- Innermost ring of a wire finger guard on a fan's outlet, centred on the fan's axis.
- Gaps to the next ring must stay under 6 mm. That ring is of 1.6 mm wire with a mean diameter of 30 mm.
- Two V-shaped ribs of 1.8 mm wire carry the guard. Their four legs run outward at 90° to each other and are straight only from 7.5 mm off the axis. The ring is joined to their undersides.
- Behind it lies the motor's fixed base, 56 mm in diameter, so no blade turns there.
- Same plane and same surface as the other rings.
- Indoor air, sometimes damp.
- 40,000 a year.

Two limits set the least diameter. The crossings must lie on the ribs' straight legs, more than 7.5 mm from the axis, and the gap to the next ring must stay under 6 mm.

A mean diameter of 16 mm meets both. The wire's centre runs at 8 mm, and the gap is 15 − 8 − 1.6 = 5.4 mm.

The wire is 1.6 mm mild steel, as in the next ring, so the same weld settings serve both. It is soft enough to coil to this small diameter. The ring is coiled and cut with its ends butted; the butt goes under a rib, where the weld at that crossing closes it. Chrome plating follows the welding, so the joints are covered too.

The part in OpenSCAD (millimetres):

```openscad
// Guard ring 16.

$fn = 96;

ring_wire = 1.6;
d = 16;  // mean diameter

rotate_extrude()
    translate([d / 2, 0])
        circle(d = ring_wire);
```
